When a circuit breaker closes, a spring-driven shaft must push a roller lever from open to closed, and the piece on that shaft that does so is needed 300 times a year. Seen from the front, the shaft is a hexagon of 60.325 mm across flats and turns clockwise; the lever's shaft, 34.8 mm in radius over its corners, lies 195 mm straight below, and its arm of 160 mm carries a 50 mm roller between cheeks 22.5 mm apart, from 110° (open) to 150° (closed), counted anticlockwise from the right. When the drive has run down, two of the hexagon's corners lie level, and the spring is released 187° on from there. The push starts 10° after the spring is released, ends 130° later at least 0.5° past closed so that a latch can drop in, holds for 6°, and then leaves the lever free to fall back, with up to 19.5 kN on the roller.

A plate cam fits between the cheeks: 18.5 mm thick, with 2 mm free on each side. Its radius grows from 45 to 157 mm. That leaves 3.3 mm to the lever's shaft, so the nose can't grow further.

The lift is harmonic, so the roller stops without a jump in speed. It goes 0.7° past closed, and stands 0.3° clear of the roller when the lever is open. The cam takes up that gap in the first 7° of its lift, so the push starts 17° after the release, 7° later than asked, and the roller starts with a knock, at a sixth of its top speed. The end of the push is unchanged. To cure both, the flank must change: a ramp, harmonic too, has to take up the 0.3° in the 10° after the release, and the other 40.7° of lift then follow over the 130° of the push. Behind the short dwell the edge drops straight to the base circle, which frees the lever's way back.

Line contact on the dwell is about 1300 MPa, and for a moment more as the roller leaves over the 2 mm edge behind it, so I use 16MnCr5, case-hardened. The hexagonal bore has 3 mm reliefs at its corners, which keep sharp notches out of a hardened hub only 8.5 mm thick there.

The flank is milled as a chain of arcs. Two 5.5 mm holes take the screws that hold the blank down meanwhile.

The model, in build123d:

```python
"""Cam, seen from the front as it stands when the drive has run down; turns of its shaft count clockwise from there. The origin is on the shaft's axis."""

from math import atan2, cos, degrees, dist, pi, radians, sin
from build123d import *

FLANGE_BOLTS = 6
CORNER_RELIEF = 3
HEX_PLAY = 0.06
CAM_AT, MAIN_AT = (560, 625), (560, 430)
CAM_T = 18.5
SHAFT_HEX = 60.325
ROLLER_D = 50
ROLLER_ARM = 160
ROLLER_ANGLE = 150
MAIN_SWING = 40
OVERTRAVEL, CAM_CLEAR = 0.7, 0.3  # degrees that the cam lifts the lever past closed, and stands off its roller when open
RISE_FROM = 197
RISE_TO = 327
DWELL_TO = 333
CAM_ROOT, CAM_TIP, TOOLING_HOLE, TOOLING_HOLES = 12, 2, 5.5, ((-55, 40), (-115, 10))
UP = (Align.CENTER, Align.CENTER, Align.MIN)
CUT = Mode.SUBTRACT


def polar(radius, angle, centre=(0, 0)):
    return centre[0] + radius * cos(radians(angle)), centre[1] + radius * sin(radians(angle))


def heading(a, b):
    return degrees(atan2(b[1] - a[1], b[0] - a[0]))


def bolt_circle(pcd, count=FLANGE_BOLTS, start=0, centre=(0, 0)):
    return [polar(pcd / 2, start + k * 360 / count, centre) for k in range(count)]


def hexagon(across, z=0, turn=0):
    with BuildSketch(Plane.XY.offset(z)) as sketch:
        RegularPolygon(across / 2, 6, major_radius=False, rotation=turn)
    return sketch.sketch


def hexagon_corners(across, turn=0):
    return bolt_circle(across / cos(pi / 6), 6, turn)


def relieved_seat(across, height):
    """A hexagon through a hardened hub; small radii relieve its corners."""
    extrude(hexagon(across), height, mode=CUT)
    holes(CORNER_RELIEF, 0, height, hexagon_corners(across))


def rounds(d, z0, z1, places=((0, 0),), on=Plane.XY, mode=Mode.ADD):
    """Round bosses between two heights over a plane."""
    with Locations(*[on.location * Pos(x, y, min(z0, z1)) for x, y in places]):
        Cylinder(d / 2, abs(z1 - z0), align=UP, mode=mode)


def holes(d, z0, z1, places=((0, 0),), on=Plane.XY):
    rounds(d, z0, z1, places, on, CUT)


def opened(turn):
    """How far the cam lets the lever stand open at that turn of the cam's shaft; the lift is harmonic."""
    share = min(max((turn - RISE_FROM) / (RISE_TO - RISE_FROM), 0), 1)
    return (MAIN_SWING + OVERTRAVEL + CAM_CLEAR) * (1 + cos(pi * share)) / 2 - OVERTRAVEL


def cam_point(turn):
    """Where the roller touches the cam."""
    def centre(t):
        at = polar(ROLLER_ARM, ROLLER_ANGLE - opened(t), MAIN_AT)
        return polar(dist(at, CAM_AT), heading(CAM_AT, at) + t)
    return polar(ROLLER_D / 2, heading(centre(turn - 0.01), centre(turn + 0.01)) + 90, centre(turn))


def cam_plan():
    """The flank is a chain of arcs."""
    flank = [cam_point(t) for t in range(RISE_FROM, RISE_TO + 1, 5)]
    edge, base = cam_point(DWELL_TO), dist(flank[0], (0, 0))
    root = polar(base, heading((0, 0), edge))
    with BuildSketch() as sketch:
        with BuildLine():
            for k in range(0, len(flank) - 1, 2):
                ThreePointArc(*flank[k:k + 3])
            ThreePointArc(flank[-1], cam_point((RISE_TO + DWELL_TO) / 2), edge)
            Line(edge, root)
            ThreePointArc(root, cam_point(RISE_FROM - 90), flank[0])
        make_face()
        for corner, radius in ((root, CAM_ROOT), (edge, CAM_TIP)):
            fillet(sketch.vertices().sort_by_distance((*corner, 0))[0], radius)
    return sketch.sketch


with BuildPart() as part:
    extrude(cam_plan(), CAM_T)
    relieved_seat(SHAFT_HEX + HEX_PLAY, CAM_T)
    holes(TOOLING_HOLE, 0, CAM_T, TOOLING_HOLES)  # it is screwed down through these for milling

result = part.part
```
